Four of these hold the ends of the two leg rods in a small hopping robot, so we need forty a year.

The rod is superelastic nickel-titanium, 0.8 mm thick, straight when free. Measure from the throat, the point where its free length begins. Exactly 4 mm of rod must go in beyond the throat, because that sets the shape of the leg. At every hop the free rod is bent hard to any side, right at the mouth. It springs back from about 6% strain; stay well below that. It mustn't turn or creep out, and students must be able to free it with a small key.

Outside, the clamp sits in a plastic housing 7 mm across, which runs from 2 mm in front of the throat to 6.2 mm behind it. The seat in it is drilled, with a 118 degree floor. A key can come in from the side, 2 mm behind the throat, through a 2.4 mm hole.

Strain at the mouth decides the shape. Over a sharp edge the rod would kink, so the throat opens into a bell mouth 4 mm long with a 10 mm radius. A rod lying on it is strained by 0.4 / 10.4 = 3.8%.

The socket is 0.85 mm wide and 4 mm deep, blind, so the rod bottoms and its free length repeats. An M2 set screw meets the rod 2 mm in. Its tapped hole runs just past the axis, and the screw bows the rod slightly into the hole's floor, which keys it against turning.

Plastic would hold neither that thread nor a polished bell, so the clamp is turned from stainless 303, with the bell cut on a mill and polished. The body is 4.5 mm round, which leaves 1.25 mm of plastic round it in the housing before any glue gap. The nose in front is 3.2 mm, and the back edge has a 0.3 mm chamfer that centres on the drilled floor.

CAD program (CadQuery, mm):

```python
"""Rod clamp. Origin in the throat. The set screw bows the rod a little into the floor of its tapped hole, which keys it against turning."""

import math
import cadquery as cq

LEAD_IN = 0.3
CLAMP_D, CLAMP_Z, NOSE_D = 4.5, (-2, 5), 3.2
SOCKET_D, SOCKET_DEPTH = 0.85, 4  # the rod bottoms in both sockets, which sets its free length
BELL_L, BELL_R = 4, 10  # the rod rolls onto this bell mouth, which holds its strain to about 4%
GRUB_D = 2
GRUB_Z = 2
GRUB_PITCH, GRUB_TAPPED, GRUB_DRILLED = 0.4, 2.5, 3.1  # a blind hole
DRILL_POINT = 118


def point_depth(d):
    """How far a drill's point runs on from that diameter."""
    return d / 2 / math.tan(math.radians(DRILL_POINT / 2))


BELL_D = SOCKET_D + 2 * (BELL_R - math.sqrt(BELL_R ** 2 - BELL_L ** 2))

shoulder, end = CLAMP_Z
clamp = (
    cq.Workplane("XZ")
    .moveTo(0, end)
    .lineTo(0, SOCKET_DEPTH + point_depth(SOCKET_D))
    .lineTo(SOCKET_D / 2, SOCKET_DEPTH)
    .lineTo(SOCKET_D / 2, 0)
    .tangentArcPoint((BELL_D / 2, -BELL_L), relative=False)
    .lineTo(NOSE_D / 2, -BELL_L)
    .lineTo(NOSE_D / 2, shoulder)
    .lineTo(CLAMP_D / 2, shoulder)
    .lineTo(CLAMP_D / 2, end - LEAD_IN)
    .lineTo(CLAMP_D / 2 - LEAD_IN, end)
    .close()
    .revolve(360, (0, 0), (0, 1))
)

drill_d = GRUB_D - GRUB_PITCH
grub_hole = (
    cq.Workplane("XZ", origin=(CLAMP_D / 2, 0, GRUB_Z))
    .polyline([
        (0, 0),
        (0, GRUB_D / 2),
        (-GRUB_TAPPED, GRUB_D / 2),
        (-GRUB_TAPPED, drill_d / 2),
        (-GRUB_DRILLED, drill_d / 2),
        (-GRUB_DRILLED - point_depth(drill_d), 0),
    ])
    .close()
    .revolve(360, (0, 0), (1, 0))
)

result = clamp.cut(grub_hole)
```
